- Contact that brings a transformer bushing's insulation-test connection out through its earthed flange. Staff push a 4 mm test socket onto it.
- Datum: outer face of the flange's port, outward positive, in mm.
- An insulating resin bush is cast round the stem from −34 to +31. Its nose is 8 mm in diameter.
- A 0.5 mm² copper lead joins the inner end after casting. The flange's inner wall is at −42, and the joint should stay short of it.
- In service a screwed cap earths the stem through a coil spring, 7 mm outside and 5.4 mm inside. It presses inward with 12.5 N on a face at +32. The closed cap's floor is at +46.
- The socket pulls outward when it is removed.
- Current: about 3 mA at 50 Hz.
- Hot oil at the inner end, air at the outer end.
- Yearly need: 300.

At 3 mA the current does not set the size; the 4 mm test socket does. The stem is therefore 4 mm brass, C360, which turns cleanly, conducts and takes solder.

Outside the bush, an 8 mm collar, 1 mm thick, gives the 7 mm spring a full seat and rests on the bush's nose, which takes the 12.5 N. Beyond it stand 13 mm of pin for the socket. The tip stops at +45, 1 mm short of the closed cap's floor, and has a 0.5 mm chamfer to lead the socket on.

The collar stops the stem from moving inward. Against the pull of the socket, a neck 3 mm in diameter and 2 mm wide fills with resin. A knurl inside the resin, from −31 to −21, keeps the stem from turning with the cap. The model leaves it plain, so the drawing must call for it.

The inner end reaches −38, so it projects 4 mm from the bush. A solder cup there, 2 mm in diameter and 4 mm deep, takes the lead clear of the resin. The cup also takes the lathe centre, since 69 mm of such thin bar would bend away from the tool.

The model, in FreeCAD:

```python
"""Tap stem."""

import FreeCAD as App
import Part
from FreeCAD import Vector

TAP_HEX_H = 8
NIPPLE_L = 9
BUSH_NOSE = 14  # clearance in air from the earthed fitting round the bush, which ends at +17, to the stem's collar
BUSH_Z1 = TAP_HEX_H + NIPPLE_L + BUSH_NOSE
STEM_D, STEM_Z0, STEM_COLLAR_D, STEM_COLLAR_T, PIN_L, PIN_CHAMFER = 4, -38, 8, 1, 13, 0.5  # takes a 4 mm test socket
STEM_KEY_D = 3
STEM_KEY_Z = -19
STEM_KEY_W = 2
CUP_D = 2
CUP_DEPTH = 4
TAP_SPRING_Z = BUSH_Z1 + STEM_COLLAR_T
STEM_Z1 = TAP_SPRING_Z + PIN_L


def band(r0, r1, z0, z1):
    """Plain ring or groove."""
    ring = Part.makeCylinder(r1, z1 - z0, Vector(0, 0, z0))
    if r0 > 0:
        ring = ring.cut(Part.makeCylinder(r0, z1 - z0, Vector(0, 0, z0)))
    return ring


stem = band(0, STEM_D / 2, STEM_Z0, STEM_Z1)
stem = stem.fuse(band(0, STEM_COLLAR_D / 2, BUSH_Z1, TAP_SPRING_Z)).removeSplitter()
stem = stem.cut(band(STEM_KEY_D / 2, STEM_D, STEM_KEY_Z, STEM_KEY_Z + STEM_KEY_W))
top_edges = [e for e in stem.Edges if abs(e.CenterOfMass.z - STEM_Z1) < 1e-4]
stem = stem.makeChamfer(PIN_CHAMFER, top_edges)
stem = stem.cut(band(0, CUP_D / 2, STEM_Z0, STEM_Z0 + CUP_DEPTH))  # solder cup

result = stem
Part.show(result)
```
